Between the motor and the crank of a small boat's drive turns an intermediate shaft at 1,800 rpm. It passes on 0.083 N m, and 0.17 N m for moments. Distances run forward from the inner face of the after bush.

- Bushes: oil-soaked bronze, 4 mm bore. They lie from −4 to 0 and from 21 to 25.
- It drives a 34 HRC steel wheel of 72 teeth, module 0.5, profile shift −0.3, with a reduction of 6. The wheel's axis is 21 mm away and its teeth lie from 1 to 7.
- It is driven by a plastic wheel of 5 mm bore that fills 7.7 to 20.8. A 1.5 mm spring pin crosses both at 10.85.
- The plastic wheel goes on from the front.
- The space is greased but damp.

Five shafts a year are enough, and they should last as long as the boat.

A reduction of 6 from 72 teeth gives a pinion of 12 teeth. Its root is only 5.05 mm across, so a bore for a separate shaft would leave almost no wall. I cut the teeth on the shaft itself.

The blank is turned from 420 stainless steel and hobbed. The wheel seat is 4.96 mm, just under the tooth root, so the hob can run out over it. A profile shift of +0.3 matches the wheel's −0.3 and keeps the 21 mm centres.

The pinion is 7.5 mm wide and overlaps the wheel on both sides. Each of its teeth works six times as often as a wheel tooth, so it is hardened to 50 HRC, above the wheel's 34.

The journals are ground to 3.96 mm for the 4 mm bushes. The after one is 4 mm long, and the pinion's end face stands 0.2 mm off that bush. A 1.5 mm cross hole takes the pin. Overall length is 28.8 mm.

The model, in CadQuery:

```python
"""Layshaft. z points aft from the pinion's after end face, which lies 0.2 mm forward of the after bush's inner face."""

from math import acos, cos, degrees, pi, radians, sin, tan
import cadquery as cq

LEAD_IN = 0.4
BUSH_L = 4
END_PLAY = 0.1
BACK_Y = 31
LAY_PINION = (0.5, 12, 0.3)
BACKLASH = 0.05
LAY_PINION_W = 7.5
LAY_D, LAY_PLAY, LAY_W, LAY_BOSS_H = 4, 0.04, 6, 0.8
LAY_SEAT_D, LAY_SEAT_L = 5, 12  # under the plastic wheel
CROSS_PIN_D = 1.5
CASE_FLOOR = 8
POCKET_DEPTH = 21
FLOOR_Y = BACK_Y + CASE_FLOOR
PLATE_FACE_Y = FLOOR_Y + POCKET_DEPTH
LAY_PINION_Y = FLOOR_Y + 2 * END_PLAY
LAY_HUB_Y, LAY_END_Y = LAY_PINION_Y + LAY_PINION_W, PLATE_FACE_Y - 2 * END_PLAY
LAY_HUB_L = LAY_END_Y - LAY_HUB_Y - LAY_W - LAY_BOSS_H


def polar(r, angle):
    return r * cos(radians(angle)), r * sin(radians(angle))


def gear_outline(module, teeth, shift):
    """Involute teeth of 20 degrees, the first on +x."""
    pressure, pitch = radians(20), module * teeth / 2
    base, tip, root = pitch * cos(pressure), pitch + module * (1 + shift), pitch - module * (1.25 - shift)

    def half_tooth(r):
        roll = acos(min(base / r, 1))
        return degrees((module * (pi / 2 + 2 * shift * tan(pressure)) - BACKLASH) / (2 * pitch) + tan(pressure) - pressure - tan(roll) + roll)

    middle_r = (2 * base + tip) / 3
    outline = cq.Workplane("XY").moveTo(*polar(base, -half_tooth(base)))
    for k in range(teeth):
        middle, following = 360 * k / teeth, 360 * (k + 1) / teeth
        outline = (
            outline
            .threePointArc(polar(middle_r, middle - half_tooth(middle_r)), polar(tip, middle - half_tooth(tip)))
            .lineTo(*polar(tip, middle + half_tooth(tip)))
            .threePointArc(polar(middle_r, middle + half_tooth(middle_r)), polar(base, middle + half_tooth(base)))
            .lineTo(*polar(root, middle + half_tooth(base)))
            .lineTo(*polar(root, following - half_tooth(base)))
            .lineTo(*polar(base, following - half_tooth(base)))
        )
    return outline.close()


LAYSHAFT_FORE = PLATE_FACE_Y + BUSH_L - LAY_PINION_Y

# the pinion is cut on its shaft
shaft = (
    cq.Workplane("XY", origin=(0, 0, -LAYSHAFT_FORE))
    .circle((LAY_D - LAY_PLAY) / 2)
    .extrude(LAYSHAFT_FORE + BUSH_L)
    .faces("<Z or >Z")
    .edges()
    .chamfer(LEAD_IN)
)
seat = (
    cq.Workplane("XY")
    .circle((LAY_SEAT_D - LAY_PLAY) / 2)
    .extrude(-(LAY_PINION_W + LAY_SEAT_L))
    .faces("<Z")
    .edges()
    .chamfer(LEAD_IN)
)
pinion = gear_outline(*LAY_PINION).extrude(-LAY_PINION_W)
cross_pin = (
    cq.Workplane("YZ", origin=(0, 0, -LAY_PINION_W - LAY_HUB_L / 2))
    .circle(CROSS_PIN_D / 2)
    .extrude(LAY_SEAT_D, both=True)
)

result = shaft.union(seat).union(pinion).cut(cross_pin)
```
